Design the forearm cuff for a crutch. Datum: the axis of its 19 mm carrying tube, level with the top of the bracket on that tube.

The bracket is 26 mm wide, reaches 12.5 mm forward and 41 mm down. Its slot, open to the top and front, is 16.6 mm wide and 13 mm deep, with a rear wall 1.8 mm behind the axis. A 4 mm hinge pin crosses it 4 mm forward and 6 mm down. The pin's clip, 7 mm across, needs the middle of the slot. Below the bracket the tube is bare.

The forearm's centre is about 55 mm forward. Arms are 60 to 70 mm across and push back with 150 N at 22 mm down. The cuff must hold them, yet release forwards in a fall. It must swing up about 90 degrees and drop back by itself. Outdoor use; 60,000 a year.

The band has to spread and recover, so it is moulded in unfilled nylon, PA6. It is 77 mm across inside and 44 mm high, and open over the front quarter. That leaves a 54 mm gap, which a 60 mm arm can't slip through unless it spreads the arms of the band.

The wall is 3 mm, stiffened by a bead 1.4 mm proud round the edge and a rib on each arm that tapers from 10 to 1 mm. The inside is narrowest at mid-height and flares both ways, so the mould's inner cores part there and no sharp edge meets the skin.

Behind, a hollow spine fits over the bracket. Its tongue rests on the bare tube about 57 mm below the datum. With that rest, the pin takes about 100 N of the 150 N and the tongue about 50 N.

The lug is 16 mm wide, in two 4 mm ears that leave room for the clip. Its top, 6 mm above the pin, meets the slot's rear wall at about 90 degrees.

CAD program (CadQuery, mm):

```python
"""Cuff; its origin is the middle of the band, 55.3 mm forward of the brief's datum and 22 mm below it."""

import math
import cadquery as cq

DRAFT = 0.6  # on moulded walls
INNER_D = 19
PIN_D = 4
PIN_X = 4
PIN_Z = -6
PIN_PLAY = 0.3
CUFF_X, CUFF_H = 55.3, 44
CUFF_R, CUFF_GAP, CUFF_CROWN, CUFF_WALL = 38.5, 45, 250, 3  # inside radius, half angle of the gap, vertical curve, wall
BEAD_W, BEAD_H, EDGE_R = 3, 1.4, 1.2
RIB_W, RIB_END, RIB_END_W = 10, 1, 1
SPINE_W, SPINE_WALL, SPINE_X = 32, 2.6, INNER_D / 2 + 0.05 - CUFF_X
TONGUE, TONGUE_BLEND = [(30, -21), (30, -22), (18, -22), (9, -29), (6, -38)], 10  # half outlines from behind: y, z
SPINE = [(SPINE_W / 2, 22), (SPINE_W / 2, -21), (7.5, -29), (4, -35)]
CHANNEL = [(SPINE_W / 2 - SPINE_WALL, 24), (SPINE_W / 2 - SPINE_WALL, -19.5), (5, -27.5), (2, -32)]
LUG_W, LUG_EAR, LUG_R, LUG_TOP_R, LUG_FOOT_R = 16, 4, 5.4, 7, 4
HINGE = cq.Vector(PIN_X - CUFF_X, 0, CUFF_H / 2 + PIN_Z)


def barrel(depth):
    """The room for the forearm, grown outward by depth."""
    waist, top = CUFF_R + depth, 1.5 * CUFF_H
    rim = waist + CUFF_CROWN - math.sqrt(CUFF_CROWN**2 - top**2)
    return (
        cq.Workplane("XZ")
        .moveTo(0, -top)
        .lineTo(rim, -top)
        .threePointArc((waist, 0), (rim, top))
        .lineTo(0, top)
        .close()
        .revolve(360, (0, 0, 0), (0, 1, 0))
    )


def hoop(inset):
    """The band's outline with its round ends, drawn in by inset."""
    gap, height = CUFF_GAP + math.degrees(inset / CUFF_R), CUFF_H - 2 * inset
    return (
        cq.Workplane("XZ")
        .moveTo(CUFF_R + CUFF_WALL, 0)
        .rect(3 * CUFF_WALL, height)
        .revolve(360 - 2 * gap, (0, 0, 0), (0, 1, 0))
        .edges("%LINE and (not |Z)")
        .fillet(height / 2 - 1)
        .rotate((0, 0, 0), (0, 0, 1), gap)
    )


def both_sides(half):
    """A whole outline from its right half, which runs downward."""
    return [(-y, z) for y, z in half] + half[::-1]


def drafted(outline, x, length, draft):
    """An outline in y and z, drawn out along X from x; it narrows with a positive draft."""
    start = cq.Wire.makePolygon([(x, y, z) for y, z in outline], close=True)
    inset = abs(length) * math.tan(math.radians(draft))
    end = start.offset2D(-inset, "intersection")[0].translate(cq.Vector(length, 0, 0))
    return cq.Workplane(obj=cq.Solid.makeLoft([start, end]))


def above(z):
    """Everything higher than z."""
    return cq.Workplane("XY", origin=(0, 0, z)).rect(4 * CUFF_R, 4 * CUFF_R).extrude(2 * CUFF_H)


def cuff_panels():
    """The hollows between bead, rib and spine."""
    rib = (
        cq.Workplane("XZ")
        .moveTo(SPINE_X - 1, RIB_W / 2)
        .lineTo(SPINE_X, RIB_W / 2)
        .tangentArcPoint((RIB_END, RIB_END_W / 2), relative=False)
        .tangentArcPoint((RIB_END, -RIB_END_W / 2), relative=False)
        .tangentArcPoint((SPINE_X, -RIB_W / 2), relative=False)
        .lineTo(SPINE_X - 1, -RIB_W / 2)
        .close()
        .extrude(2 * CUFF_R, both=True)
    )
    return (
        hoop(BEAD_W)
        .cut(barrel(CUFF_WALL))
        .cut(cq.Workplane("XY").box(4 * CUFF_R, SPINE_W - SPINE_WALL, CUFF_H))
        .cut(rib)
        .faces("%TORUS")
        .edges()
        .filter(lambda e: abs(e.Center().y) > SPINE_W / 2)
        .fillet(EDGE_R)
    )


def cuff_lug():
    """Two ears, tied by a web at their root; swung up, they lie against the rear wall of the bracket's slot."""
    depth = LUG_R - PIN_Z
    top, foot = CUFF_H / 2, CUFF_H / 2 - depth
    outer, inner = LUG_W / 2, LUG_W / 2 - LUG_EAR
    root = both_sides([(outer, top), (outer, foot), (inner, foot), (inner, top - CUFF_WALL)])
    ear = drafted(
        [(inner, top), (inner, foot), (outer, foot), (outer, top)],
        -CUFF_R,
        HINGE.x - LUG_R - 1 + CUFF_R,
        DRAFT,
    )
    side = (
        cq.Workplane("XZ", origin=(HINGE.x - LUG_R, 0, foot))
        .rect(CUFF_R, depth, centered=False)
        .extrude(LUG_W, both=True)
        .edges("|Y and <X and >Z")
        .fillet(LUG_TOP_R)
        .edges("|Y and <X and <Z")
        .fillet(LUG_FOOT_R)
    )
    pin = cq.Workplane("XZ", origin=HINGE.toTuple()).circle((PIN_D + PIN_PLAY) / 2).extrude(LUG_W, both=True)
    return (
        drafted(root, -CUFF_R, SPINE_X + CUFF_R, DRAFT)
        .union(ear)
        .union(ear.mirror("XZ"))
        .intersect(side)
        .cut(barrel(CUFF_WALL - 1))
        .cut(pin)
    )


# its lower end rests on the cuff tube
spine = (
    drafted(both_sides(SPINE), SPINE_X, SPINE_W / 2, -DRAFT)
    .cut(above(CUFF_H / 2))
    .cut(barrel(CUFF_WALL - 1))
)

# takes the front of the bracket
channel = (
    drafted(both_sides(CHANNEL), SPINE_X, SPINE_W / 2, DRAFT)
    .cut(barrel(CUFF_WALL))
    .cut(barrel(CUFF_WALL + BEAD_H).intersect(above(CUFF_H / 2 - BEAD_W)))  # the top bead runs on to the lug
)

tongue = (
    cq.Workplane("YZ", origin=(SPINE_X - 1, 0, 0))
    .polyline(both_sides(TONGUE))
    .close()
    .extrude(SPINE_W)
    .edges("|X")
    .filter(lambda e: 8 < abs(e.Center().y) < 20)  # waist and root
    .fillet(TONGUE_BLEND)
    .edges("|X and <Z")
    .fillet(TONGUE_BLEND / 2)
)

cuff = (
    tongue.union(hoop(0))
    .intersect(barrel(CUFF_WALL + BEAD_H))
    .cut(barrel(0))
    .faces("%TORUS")
    .edges()
    .fillet(EDGE_R)
    .cut(cuff_panels())
    .union(spine)
    .cut(channel)
    .union(cuff_lug())
)

result = cuff
```
